Hopper for a spreading drone: 50 litres, up to 30.2 kg of seed or fertiliser, 3 g landings, hosed daily, 3,000 a year. Datum: spreader axis, x aft, heights above ground.

- Three load cells carry it, tops at (148, ±185, 542) and (−178, 0, 596). Their bushes need a 12 mm hole at the cell and 17 mm above; they are 17 mm tall at the sides, 40 at the nose.
- Spreader collar: bore 120.3, hopper's end at 146; two M5 studs at 157, pointing 0° and 238°.
- Lid: seal at 766 round a mouth with corners (−148, ±80), (−93, ±152), (125, ±152), (179, ±80). M4 screws at 736, y ±22, front and rear.
- Level sensor: flat at x 93, M4 at 205 and 233.
- Spare mount: flat at x −93, M4 at 202 and 240; screws and nuts close its holes.
- Rails: 340 apart inside, tops falling from 565 at x −163 to 485 at x 209. Stay within x −225 to 218.

Fifty litres in a closed shape with hollow ears suits rotomoulding: one piece, no weld, and a tool that 3,000 a year can pay for. HDPE shrugs off fertiliser and knocks. The wall is 3 mm, and edges are rounded by 7 mm so that the powder melts into them evenly.

It is moulded shut. A router then opens the mouth and a 100 mm outlet and sizes the spigot; the holes are drilled in a jig.

Below the rails' tops it is at most 337 mm wide, nearly 2 mm clear on each side. Above them it widens to 364 mm to gain volume. At 3 g the fill alone weighs 890 N on three ears, so each side ear grows out of the wall in an 11 mm blend, with a flat seat for its cell.

The main floors fall at 40 to 56°. The neck's foot has only about 31°, and the hollow ears and two narrow ledges at the outlet have level floors, so some granules will stay behind. Flutes stiffen the round neck between its flats.

The model, in CadQuery:

```python
"""Hopper."""

import math
import cadquery as cq

CLEAR = {2: 2.4, 3: 3.4, 4: 4.5, 5: 5.5, 6: 6.6}
X = cq.Vector(1, 0, 0)
Z = cq.Vector(0, 0, 1)
RAIL_Y = 185
HOPPER_WALL, HOPPER_EDGE, HOPPER_BLEND, HOPPER_TOP = 3, 7, 4, 766
SPIGOT_D, SPIGOT_Z, OUTLET_D, NECK_X = 120, 146, 100, 93
MOUTH = [(-148, 80), (-93, 152), (125, 152), (179, 80)]
MOUTH_FLANGE = 18
HOPPER_BODIES = [
    dict(side=[(-163, 600), (-163, 367), (-46, 196), (20, 196), (96, 272), (96, 600)], plan=[(-163, 95), (-112, 167), (56, 167), (96, 152)], front=[(167, 322), (90, 224)],
         skew=[[(-163, 95, 367), (-112, 167, 411), (-68, 167, 322)], [(-163, 95, 534), (-112, 167, 522), (-96, 167, 548)]]),
    dict(side=[(0, 590), (0, 200), (40, 200), (207, 339), (207, 590)], plan=[(0, 158), (175, 158), (207, 112)], front=[(158, 312), (90, 226)],
         skew=[[(207, 112, 339), (175, 158, 361), (108, 158, 312)]]),
    dict(side=[(-164, 692), (-164, 548), (-130, 470), (130, 470), (130, 724), (-130, 724)], plan=[(-164, 96), (-82, 182), (45, 182), (84, 166)], front=[(150, 712), (182, 690)],
         skew=[[(-164, 96, 692), (-82, 182, 690), (-92, 152, 712)], [(-82, 182, 572), (30, 182, 549), (30, 162, 513)], [(45, 182, 690), (45, 150, 712), (100, 150, 700)]]),
    dict(side=[(10, 720), (10, 470), (190, 470), (209, 508), (209, 667), (136, 720)], plan=[(10, 158), (60, 172), (168, 172), (209, 118)], front=[(148, 710), (172, 688), (172, 531), (150, 493)],
         skew=[[(114, 172, 688), (166, 172, 649), (209, 118, 660)], [(168, 172, 506), (209, 118, 510), (193, 106, 473)]]),
    dict(side=[(MOUTH[0][0], HOPPER_TOP), (MOUTH[0][0], 630), (MOUTH[-1][0], 630), (MOUTH[-1][0], HOPPER_TOP)], plan=MOUTH),
]
NECK_R, NECK_FOOT_R, NECK_FOOT, NECK_KNEE, NECK_TOP = 94.5, 72, 173, 187, 285
FLUTES, FLUTE_R, FLUTE_DEPTH = (-51, -17, 17, 51), 40, 3.5  # degrees from either side's middle
EAR_X, EAR_Z, EAR_H, EAR_BLEND, EAR = 148, 542, 17, 11, [(96, 150), (118, 201), (169, 201), (169, 150)]
NOSE_EAR_X, NOSE_EAR_Z, NOSE_EAR_W, NOSE_EAR_H = -178, 596, 52, 40
CELL_SEAT_R = 12
CUP_D = 17
CUP_SPIGOT_D = 12
SENSOR_SCREWS_Z = (205, 233)
SPARE_SCREWS_Z = (202, 240)
RIM_SCREW_Y = 22
RIM_SCREW_Z = 736
KNOB_Z = 157
KNOB_ANGLES = (0, 238)


def polar(radius, degrees):
    return radius * math.cos(math.radians(degrees)), radius * math.sin(math.radians(degrees))


def tan(degrees):
    return math.tan(math.radians(degrees))


def both_sides(half):
    """Half an outline, from one end to the other, with its mirror image."""
    return [*half, *[(x, -y) for x, y in half[::-1]]]


def outline(points):
    """A sketch through corners (x, y), or (x, y, radius) for a rounded one."""
    sketch = cq.Sketch().polygon([p[:2] for p in [*points, points[0]]])
    for x, y, radius in (p for p in points if len(p) == 3):
        sketch = sketch.vertices(cq.selectors.NearestToPointSelector((x, y, 0))).fillet(radius).reset()
    return sketch


def turned(profile):
    """Revolves corners (radius, z) about the Z axis."""
    return cq.Workplane("XZ").placeSketch(outline(profile)).revolve(360, (0, 0, 0), (0, 1, 0))


def drill(at, along, d, depth):
    """A drill that reaches the hole's full depth, with its point beyond."""
    tool = turned([(0, -0.5), (d / 2, -0.5), (d / 2, depth), (0, depth + 0.3 * d)])
    return cq.Workplane(obj=tool.val().moved(cq.Plane(origin=at, normal=along).location))


def faceted(side, plan, front=(), skew=(), inset=0.0, edge=0.0):
    """A convex body, symmetric about y = 0, with its faces set in by inset and its edges rounded by edge."""
    heart = cq.Vector(sum(x for x, _ in side) / len(side), 0, sum(z for _, z in side) / len(side))
    sides = [[(a[0], 0, a[1]), (b[0], 0, b[1]), (a[0], 1, a[1])] for a, b in zip(side, side[1:] + side[:1])]
    flanks = [[(0, *a), (0, *b), (1, *a)] for a, b in zip(front, front[1:])] + list(skew)
    flanks += [[(*a, 0), (*b, 0), (*a, 1)] for a, b in zip(plan, plan[1:])]
    body = cq.Workplane("XY", origin=heart.toTuple()).box(900, 900, 900)
    for corners in sides + flanks + [[(x, -y, z) for x, y, z in facet] for facet in flanks]:
        a, b, c = (cq.Vector(*corner) for corner in corners)
        out = (b - a).cross(c - a).normalized()
        out = out if out.dot(a - heart) > 0 else out * -1
        beyond = cq.Workplane(cq.Plane(origin=a - out * (inset + edge), normal=out)).rect(3000, 3000).extrude(2000)
        body = body.cut(beyond)
    skin = max(body.solids().shell(edge).shells().vals(), key=lambda shell: shell.Area())
    return cq.Workplane(obj=cq.Solid.makeSolid(skin))


def hopper_ear(corners, z, height, inset):
    ear = cq.Workplane("XY", origin=(0, 0, z + inset)).polyline(corners).close()
    if inset:
        ear = ear.offset2D(-inset)
    return (
        ear.extrude(height - 2 * inset)
        .edges("|Z").fillet(12 - inset)
        .faces("|Z").edges().fillet(HOPPER_EDGE - inset)
    )


def hopper_neck(inset):
    """Round and fluted, with a flat at the front and at the rear."""
    section = (
        cq.Sketch()
        .circle(NECK_R + 0.1 - inset)
        .push([polar(NECK_R + FLUTE_R - FLUTE_DEPTH, side + turn) for side in (90, 270) for turn in FLUTES])
        .circle(FLUTE_R + inset, mode="s")
        .reset()
        .rect(2 * (NECK_X - inset), 3 * NECK_R, mode="i")
        .vertices()
        .fillet(3 * HOPPER_EDGE - inset)
        .reset()
    )
    radius, top = NECK_R + 1 - inset, NECK_TOP - inset
    slope = math.degrees(math.atan2(NECK_KNEE - NECK_FOOT, NECK_R + 1 - NECK_FOOT_R))
    neck = turned([
        (0, NECK_FOOT + inset),
        (NECK_FOOT_R - inset * tan(slope / 2), NECK_FOOT + inset, 12 - inset),
        (radius, NECK_KNEE + inset * tan((90 - slope) / 2), 12 - inset),
        (radius, top),
        (0, top),
    ])
    return neck.intersect(cq.Workplane("XY", origin=(0, 0, NECK_FOOT)).placeSketch(section).extrude(NECK_TOP - NECK_FOOT))


def blended(body, part, radius):
    """The body with the part added, and a fillet along the edges where the two meet."""
    joined = body.union(part)
    old = body.edges().vals() + part.edges().vals()
    known = {edge.hashCode() for edge in old}
    old_edges = cq.Compound.makeCompound(old)

    def is_new(edge):
        if edge.hashCode() in known:
            return False
        return cq.Vertex.makeVertex(*edge.positionAt(0.5).toTuple()).distance(old_edges) > 1e-3

    return joined.newObject([edge for edge in joined.edges().vals() if is_new(edge)]).fillet(radius)


def hopper_body(inset=0.0):
    """The hopper's outer form, or with the wall as inset, the room in it. Each part is blended into those before."""
    low_front, low_rear, high_front, high_rear, filler = (faceted(**facets, inset=inset, edge=HOPPER_EDGE - inset) for facets in HOPPER_BODIES)
    nose_ear = hopper_ear(both_sides([(NOSE_EAR_X - 16, NOSE_EAR_W / 2), (NOSE_EAR_X + 60, NOSE_EAR_W / 2)]), NOSE_EAR_Z, NOSE_EAR_H, inset)
    spigot = turned([(0, SPIGOT_Z + inset), (SPIGOT_D / 2 - inset, SPIGOT_Z + inset, HOPPER_EDGE - inset), (SPIGOT_D / 2 - inset, 190), (0, 190)])
    body = low_front
    for part in (low_rear, high_front.union(high_rear), filler, hopper_neck(inset), nose_ear, spigot):
        body = blended(body, part, HOPPER_BLEND + inset)
    for hand in (-1, 1):  # each side ear grows out of the wall in a wide scallop, which is flat underneath for the load cell
        body = blended(body, hopper_ear([(x, hand * y) for x, y in EAR], EAR_Z, EAR_H, inset), EAR_BLEND + inset)
        r, foot = CELL_SEAT_R + inset, EAR_Z - EAR_BLEND
        seat = turned([(0, foot), (r, foot), (r, EAR_Z + inset, 1 + inset), (0, EAR_Z + inset)])
        body = body.cut(seat.translate((EAR_X, hand * RAIL_Y, 0)))
    return body


RIM_SCREWS = [((x, y, RIM_SCREW_Z), way) for x, way in ((MOUTH[0][0], X * -1), (MOUTH[-1][0], X)) for y in (-RIM_SCREW_Y, RIM_SCREW_Y)]
KNOB_WAYS = [cq.Vector(*polar(1, turn), 0) for turn in KNOB_ANGLES]
EARS = [((NOSE_EAR_X, 0, NOSE_EAR_Z), NOSE_EAR_H), ((EAR_X, -RAIL_Y, EAR_Z), EAR_H), ((EAR_X, RAIL_Y, EAR_Z), EAR_H)]
HOPPER_HOLES = [  # at, along, d, depth
    *[(at, way * -1, CLEAR[4], HOPPER_WALL + 1) for at, way in RIM_SCREWS],
    *[(at, Z, CUP_SPIGOT_D, HOPPER_WALL + 1) for at, _ in EARS],
    *[(cq.Vector(*at) + Z * (height + 3), Z * -1, CUP_D, HOPPER_WALL + 4) for at, height in EARS],
    *[((NECK_X, 0, z), X * -1, CLEAR[4], HOPPER_WALL + 1) for z in SENSOR_SCREWS_Z],
    *[((-NECK_X, 0, z), X, CLEAR[4], HOPPER_WALL + 1) for z in SPARE_SCREWS_Z],
    *[(way * (SPIGOT_D / 2) + Z * KNOB_Z, way * -1, 5.1, HOPPER_WALL + 1) for way in KNOB_WAYS],
]


def make_hopper():
    mouth = (
        cq.Workplane("XY", origin=(0, 0, HOPPER_TOP - 10))
        .polyline(both_sides(MOUTH)).close()
        .offset2D(-MOUTH_FLANGE, "intersection")
        .extrude(11)
        .edges("|Z").fillet(8)
    )
    outlet = cq.Workplane("XY", origin=(0, 0, SPIGOT_Z - 1)).circle(OUTLET_D / 2).extrude(11)
    hopper = hopper_body().cut(hopper_body(HOPPER_WALL)).cut(mouth).cut(outlet)
    for hole in HOPPER_HOLES:
        hopper = hopper.cut(drill(*hole))
    return hopper


result = make_hopper()
```
